- Closes the lower end of a pump's aluminium column, centres two touchdown bearings, and carries the axial magnets.
- Datum: column's end face, up positive. Column: 103.00 mm bore, 124 mm outside, four M5 threads at radius 57, from 22.5°.
- Bearings: 37 mm outside in a 0.5 mm ribbon, from −7 to +11; outer rings start at radius 16. Thrown upward, the rotor lifts them. Shaft: 24 mm.
- Magnets: top face at −8, four M5 screws at radius 44, from 22.5°; removed for bearing changes.
- Above: coils from +12, outside radius 27; a rotor ring from +17.
- Leads descend inside radius 50: power at 315° (bundles of 4 and 6 mm), signals at 0°, 90°, 135°, 180°, 270°. Purge gas rises here.
- Underneath: cable posts, M4, radius 55, at 240°, 281°, 349°; earth screw, M4, radius 57, 257°; cable mounts, M3, radius 56.6, at 63.9° and 153.9°.
- About 70 °C; 500 a year.

The touchdown bearings only protect the magnets if they share the magnets' centre. A spigot of 102.99 mm therefore sits in the column's own 103 mm bore, and the bearing seat is turned true to it. At 70 °C the aluminium bore opens by a further 103 × 6.5×10⁻⁶ × 50 = 0.03 mm, which is acceptable.

Turned 304 has harder threads than aluminium for the screws that are undone at each bearing change, and resists process gas unplated. These screws are stainless too and can gall in it when dry, so their threads are greased with PFPE vacuum grease each time.

The bearing seat stands in a boss of 50 mm diameter, which passes inside the coils with 2 mm to spare. A 4 mm lip above, with a 33 mm bore, stops the outer rings and clears the shaft. The boss ends 2 mm under the rotor's ring.

Eight notches run through flange and spigot. The one at 315° is 16 mm wide, so both power bundles fit side by side, apart from the signals. The other seven are 9 mm wide, and also let purge gas rise. The magnets' tapped holes go right through and open above the spigot, so they trap no gas.

CAD program (OpenSCAD, mm):

```openscad
// Lower retainer. Centres the lower touchdown bearings in the column's own bore, and takes their upward load; the leads leave by its notches.
// Heights count from the pump's floor: the column's end face lies at z = 88.

$fn = 192;
eps = 0.01;

function spaced(count, start = 0) = [for (k = [0 : count - 1]) start + 360 * k / count];

CLEAR_M5 = 5.5;
FIT = 0.005;

COLUMN_Z = 88;
COLUMN_FOOT_R = 62;
STACK_R = 51.5;
CHANNELS = spaced(8);
PHASE_WAY = 315;
LOWER_BEARING = [20, 37, 9];  // bore, outside diameter, width
RIBBON_T = 0.5;
SHIM_T = 1;

// the lower retainer
FOOT_T = 8;
FOOT_SPIGOT = 8;
FOOT_BOSS_R = 25;
FOOT_LIP = 4;
NOTCH_R = 45;
NOTCH_W = 9;

// rings of screws: [m, r, angles]
FOOT_SCREWS = [5, 57, spaced(4, 22.5)];
YOKE_BORE_R = 16.5;
YOKE_A = 67.5;
YOKE_TOP = COLUMN_Z - FOOT_T;
YOKE_SCREWS = [5, 44, spaced(4, 45)];
WINDOW_R = 41;
WINDOW_W = 16;
MOUNT_REACH = 8;
LOOM_R = 56;
LOOM_TIES = [72, 162];
MOUNT_SCREW_M = 3;
POSTS = [4, 55, [240, 281, 349]];
BOND_SCREW = [4, 57, [257]];

PAIR_Z = YOKE_TOP + SHIM_T;
PAIR_TOP = PAIR_Z + 2 * LOWER_BEARING[2];
SPIGOT_TOP = COLUMN_Z + FOOT_SPIGOT;

// Places round the axis, counted from -y.
module polar(r, angles) {
    for (a = angles)
        rotate([0, 0, a]) translate([0, -r, 0]) children();
}

// A hole through the foot and its spigot.
module hole(d) {
    translate([0, 0, YOKE_TOP - eps])
        cylinder(d = d, h = SPIGOT_TOP - YOKE_TOP + 2 * eps);
}

module screw_holes(screws, d) {
    polar(screws[1], screws[2]) hole(d);
}

// Round-ended notches, open at the rim, that reach in to r.
module notches(angles, r, width) {
    translate([0, 0, YOKE_TOP - eps])
        linear_extrude(SPIGOT_TOP - YOKE_TOP + 2 * eps)
            for (a = angles)
                rotate(a) hull() {
                    translate([0, -r - width / 2]) circle(d = width);
                    translate([0, -COLUMN_FOOT_R - width / 2]) circle(d = width);
                }
}

module body() {
    bearing_r = LOWER_BEARING[1] / 2 + RIBBON_T;
    rotate_extrude()
        polygon([
            // outside
            [COLUMN_FOOT_R - 0.5, YOKE_TOP],
            [COLUMN_FOOT_R - 0.5, COLUMN_Z],
            [STACK_R - FIT, COLUMN_Z],
            [STACK_R - FIT, SPIGOT_TOP],
            [FOOT_BOSS_R, SPIGOT_TOP],
            [FOOT_BOSS_R, PAIR_TOP + FOOT_LIP],
            // inside
            [YOKE_BORE_R, PAIR_TOP + FOOT_LIP],
            [YOKE_BORE_R, PAIR_TOP],
            [bearing_r, PAIR_TOP],
            [bearing_r, YOKE_TOP]
        ]);
}

module retainer() {
    difference() {
        body();

        notches([for (a = CHANNELS) if (a != PHASE_WAY) a], NOTCH_R, NOTCH_W);
        notches([PHASE_WAY], WINDOW_R, WINDOW_W);

        screw_holes(FOOT_SCREWS, CLEAR_M5);
        rotate([0, 0, YOKE_A]) screw_holes(YOKE_SCREWS, YOKE_SCREWS[0]);

        // wiring taps
        polar(LOOM_R, LOOM_TIES)
            translate([-MOUNT_REACH, 0, 0]) hole(MOUNT_SCREW_M);
        screw_holes(POSTS, POSTS[0]);
        screw_holes(BOND_SCREW, BOND_SCREW[0]);
    }
}

retainer();
```
